At each end of a robot's traverse beam, a rubber buffer is the last thing that stops the carriage. This part holds the buffer.

- The buffer is 48 mm across and 50 mm long, with an M12 stud 20 mm long. Its axis runs along the beam, 82 mm out from the beam's front face.
- The face it stands on looks toward the carriage and lies 155 mm from the beam's end.
- The beam's front is a flat steel wall, 14 mm thick, which may be drilled and tapped.
- Between two fixed stops above and below there is 266 mm of free height, centred on the buffer.
- Load: the traverse drive may push with 12.5 kN along the buffer's axis.
- Indoors, painted machine. 120 a year.

The load acts 82 mm off the beam, so I need an upright face and a broad foot at right angles to it. Hot-rolled angle has both, but with 100 mm legs it is stocked only up to about 15 mm thick. I saw 130 mm lengths from S235 flats instead, 100 × 20 mm for the foot and 80 × 20 mm for the upright, with no milling. The upright stands on the foot, flush with its front edge. Its lower edge is bevelled with a grinder and welded to the foot through the full 20 mm, and the weld is ground flush in front.

Above the foot the lever is 62 mm, so the upright sees 12.5 × 62 = 775 Nm. Its section modulus is 130 × 20² / 6 = 8,670 mm³, which gives 89 MPa even without the two gussets that are welded in behind it. That is well under the 225 MPa yield of S235 at this thickness.

The foot has four 13.5 mm holes for M12 screws, 42 and 82 mm behind the face that carries the buffer and 56 mm apart across. Tipping about the far edge pulls about 8 kN on each screw of the nearer pair. The buffer's stud goes into an M12 thread through the full 20 mm.

The upright ends 100 mm out from the beam, 6 mm short of the buffer's outer rim. I accept that overhang to keep to the 80 mm flat. Sawn edges are broken by 0.3 mm.

The model, in build123d:

```python
"""Buffer block, laid on its foot: z = 0 is the beam's front face, x = 0 the face that carries the buffer, and y is vertical on the machine."""

import math
from typing import NamedTuple
from build123d import *

BURR = 0.3
DRILL_POINT = 118
PITCH = {3: 0.5, 4: 0.7, 5: 0.8, 6: 1, 8: 1.25, 10: 1.5, 12: 1.75, 16: 2, 20: 2.5}
CLEARANCE = {3: 3.4, 4: 4.5, 5: 5.5, 6: 6.6, 8: 9, 10: 11, 12: 13.5, 16: 17.5}
COUNTERBORE = {3: 6.5, 4: 8, 5: 10, 6: 11, 8: 15, 10: 18, 12: 20, 16: 26}
BUFFER_OUT = 82
BUFFER_BLOCK = (100, 130, 100)
BUFFER_WALL = 20
FLIP = Rot(180, 0, 0)


def grid(xs, ys):
    return [(x, y) for y in ys for x in xs]


def level(z, frame=Location(), down=False):
    """The face at height z of a frame; one that looks down keeps x and turns y over."""
    return Plane(frame * Pos(0, 0, z) * (FLIP if down else Location()))


def tan(degrees):
    return math.tan(math.radians(degrees))


class Holes(NamedTuple):
    """Like holes in one face, whose z points out of the metal."""

    name: str
    face: Plane
    points: list
    d: float
    depth: float
    fit: str = "drilled"  # or "tapped", "reamed"
    through: bool = True
    seat: tuple = None  # counterbore: diameter, depth
    fine: float = None
    edge: float = 0  # the chamfer of its mouth

    @property
    def mouth_d(self):
        return (self.seat[0] if self.seat else self.d) + 2 * self.edge

    @property
    def pitch(self):
        return self.fine or PITCH.get(self.d, 0)

    @property
    def drill_d(self):
        return {"drilled": self.d, "reamed": self.d - 0.3, "tapped": round(self.d - self.pitch + 0.01, 1)}[self.fit]

    @property
    def finish_depth(self):
        """How deep the tap or reamer goes."""
        return self.depth + self.through * (2.2 * self.pitch if self.fit == "tapped" else 1)

    @property
    def drill_depth(self):
        """To the end of the drill's full diameter."""
        return self.finish_depth + (2 * self.pitch if self.fit == "tapped" else 0.5 * (self.fit == "reamed"))

    @property
    def drill_tip(self):
        return self.drill_depth + self.drill_d / 2 / tan(DRILL_POINT / 2)

    def mouths(self, frame=Location()):
        return [frame * Location(self.face) * Pos(*p) for p in self.points]

    def heads(self, frame=Location()):
        return [at * Pos(0, 0, -self.seat[1] if self.seat else 0) for at in self.mouths(frame)]

    def threads(self):
        return [thread(at, self.d, self.depth, pitch=self.pitch) for at in self.mouths()]


def tapped(name, face, points, size, depth, through=False, fine=None):
    return Holes(name, face, points, size, depth, "tapped", through, fine=fine)


def clear(name, face, points, size, depth, sunk=0):
    return Holes(name, face, points, CLEARANCE[size], depth, seat=(COUNTERBORE[size], sunk) if sunk else None)


def thread(at, d, length, male=False, pitch=None):
    """A thread that runs down from a place."""
    return {"male": male, "d": d, "pitch": pitch or PITCH[d], "from": point(at), "to": point(at * Pos(0, 0, -length))}


def point(at):
    return [round(v, 4) for v in at.position]


def half_section(points):
    """A closed outline of (radius, z), to be revolved about Z."""
    with BuildSketch(Plane.XZ) as section:
        with BuildLine():
            Polyline(*[p for p, q in zip(points, points[1:] + points[:1]) if math.dist(p, q) > 1e-6], close=True)
        make_face()
    return section.sketch


def drill(*groups):
    """Cuts the holes into the piece in hand."""
    for h in groups:
        mouth = [(h.mouth_d / 2, 0), (h.mouth_d / 2 - h.edge, -h.edge)]
        seat = [(h.seat[0] / 2, -h.seat[1]), (h.d / 2, -h.seat[1])] if h.seat else []
        outline = [(0, 0), *mouth, *seat, (h.d / 2, -h.finish_depth), (h.drill_d / 2, -h.finish_depth), (h.drill_d / 2, -h.drill_depth), (0, -h.drill_tip)]
        cutter = Solid.revolve(half_section(outline).face(), 360, Axis.Z)
        add([cutter.moved(at) for at in h.mouths()], mode=Mode.SUBTRACT)


def block(x0, x1, y0, y1, z0, z1, mode=Mode.ADD):
    with Locations(((x0 + x1) / 2, (y0 + y1) / 2, (z0 + z1) / 2)):
        Box(abs(x1 - x0), abs(y1 - y0), abs(z1 - z0), mode=mode)


BUFFER_BLOCK_HOLES = clear("screws", level(BUFFER_WALL), grid((BUFFER_WALL + 22, BUFFER_BLOCK[0] - 18), (-28, 28)), 12, BUFFER_WALL)
BUFFER_STUD = tapped("buffer stud", Plane((0, 0, BUFFER_OUT), x_dir=(0, 1, 0), z_dir=(-1, 0, 0)), [(0, 0)], 12, BUFFER_WALL, True)

length, wide, high = BUFFER_BLOCK
with BuildPart() as angle:
    block(0, length, -wide / 2, wide / 2, 0, high)
    block(BUFFER_WALL, length, -wide, wide, BUFFER_WALL, high, Mode.SUBTRACT)
    chamfer(angle.edges().filter_by(Axis.Y, reverse=True), BURR)
    drill(BUFFER_BLOCK_HOLES, BUFFER_STUD)

result = angle.part
```
